Inside one cheek of a robot's wrist fork, the leads from the wrist motor meet the forearm's harness at two small plug pairs. They need a support that holds both bundles still while the wrist swings.

Datum: midway between two M4 threads in a small cast pad. x runs back along the forearm, and the threads are at x = ±8. The pad is 32 long and 22 wide, and beyond it the casting falls away.

The wrist leads must be tied at x = 32 and the harness at x = 125, with ordinary cable ties. The plugs lie between, near x = 74. There is 33 of height from the pad to the cover. A fitter parts the plugs by hand, so allow a 20 N push at the far tie. Dry and covered, 0 to 40 °C. Build rate: 1,500 a year.

Two tie points and a place for plugs need no more than a flat strip. Galvanised sheet, 3.04 mm thick, is laser cut and tumbled so that no burr touches the wires. It has no bends.

The strip is 148 × 22 mm with 5 mm corners, from x = −16 at the pad's end to x = 132, just past the far tie. Two Ø4.5 holes fix it to the pad.

At x = 32 and x = 125 a pair of slots, 6 × 3.5 mm, lets a tie pass round the middle of the strip. The bundle then cannot slide sideways.

The weakest place is the first pair of slots, where 15 mm of width remains. A 20 N push at the far tie acts 96 mm away: 1,920 / (15 × 3.04² / 6) = 83 MPa. That is acceptable for mild sheet.

The part in OpenSCAD (millimetres):

```openscad
// Cable rail.

$fn = 96;

CLEAR_4 = 4.5;
BRACKET_T = 3.04;
TIE_SLOT = [6, 3.5];
RAIL_L = 148;
RAIL_W = 22;
RAIL_R = 5;
RAIL_SCREWS = [[-8, 0], [8, 0]];
RAIL_TIES = [32, 125];

eps = 0.01;

module rail() {
    linear_extrude(BRACKET_T)
        difference() {
            translate([RAIL_L / 2 - 16, 0])
                offset(r = RAIL_R)
                    square([RAIL_L - 2 * RAIL_R, RAIL_W - 2 * RAIL_R], center = true);
            for (p = RAIL_SCREWS)
                translate(p)
                    circle(d = CLEAR_4);
            for (x = RAIL_TIES, way = [-1, 1])
                translate([x, way * 6])
                    square(TIE_SLOT, center = true);  // slots for cable ties
        }
}

rail();
```
